- Job: stiffen the sheet deck of a wheeled cabinet between its two end beams, where heavy units stand on it.
- Datum: x forward from the cabinet's middle, y from its centreline, z from the floor.
- Deck: 3.04 thick, underside at z 131.96. Its side skirts have inner faces at y ±203.25, inside bends of 3.04 radius, and lower edges at z 72. Nothing may hang below them.
- Loads from above: 230 N at each of x 265, y ±110 (compressor) and 350 N at each of x 75, y ±140 (full tank).
- Two M6 nuts hang 5 below the deck at x 212, y 70 and 102, and must stay free.
- Other nuts limit the room to x 110 to 255.
- Indoors, dry, with an occasional drip.
- 400 a year.

The beam has to add depth under a thin deck without hanging below the skirts. I fold a channel from 3.04 S235, the deck's own gauge, and turn its web downward. The two flange edges meet the deck and are welded to it, which makes a closed box.

It is 59.96 high, so its web ends level with the skirts at z 72. It runs from x 135 to 240, between the two loaded lines and clear of the neighbouring nuts. The two M6 nuts lie inside the hollow.

The length is 400.4. Each end stops where the deck's flat ends, so it does not ride on the bend.

Even if this beam took all four loads, the moment would be 230 x 93 + 350 x 63 = 43,400 N mm. The open channel's modulus is about 5,700 mm³, which gives 8 MPa. Laser cutting and two bends need no special tool.

The part in FreeCAD (millimetres):

```python
"""Middle beam. x counts from its rear edge and z from its underside: the origin lies at x 135, y 0, z 72 in the cabinet."""

import math

import FreeCAD as App
import Part
from FreeCAD import Vector

T_SKIN = 1.21
T_DECK = 3.04
WIDTH = 415
HALF = WIDTH / 2
FRAME_Y = HALF - T_SKIN
BASE_Z = 72
DECK_Z = 135
MID_BEAM_X = (135, 240)


def channel(width, depth, half, t):
    """Sheet folded to a channel: the web at the bottom, and a flange up each side. Bends are t inside and 2 * t outside."""
    def point(x, z):
        return Vector(x, -half, z)

    def line(a, b):
        return Part.LineSegment(point(*a), point(*b)).toShape()

    def arc(a, b, c):
        return Part.Arc(point(*a), point(*b), point(*c)).toShape()

    r = 2 * t
    outer = r - r * math.sqrt(0.5)  # middle of the outer bend
    inner = r - t * math.sqrt(0.5)  # middle of the inner bend
    profile = Part.Wire([
        line((0, depth), (0, r)),
        arc((0, r), (outer, outer), (r, 0)),
        line((r, 0), (width - r, 0)),
        arc((width - r, 0), (width - outer, outer), (width, r)),
        line((width, r), (width, depth)),
        line((width, depth), (width - t, depth)),
        line((width - t, depth), (width - t, r)),
        arc((width - t, r), (width - inner, inner), (width - r, t)),
        line((width - r, t), (r, t)),
        arc((r, t), (inner, inner), (t, r)),
        line((t, r), (t, depth)),
        line((t, depth), (0, depth)),
    ])
    return Part.Face(profile).extrude(Vector(0, 2 * half, 0))


depth, half = DECK_Z - T_DECK - BASE_Z, FRAME_Y - 2 * T_DECK
beam = channel(MID_BEAM_X[1] - MID_BEAM_X[0], depth, half, T_DECK)

result = beam
Part.show(result)
```
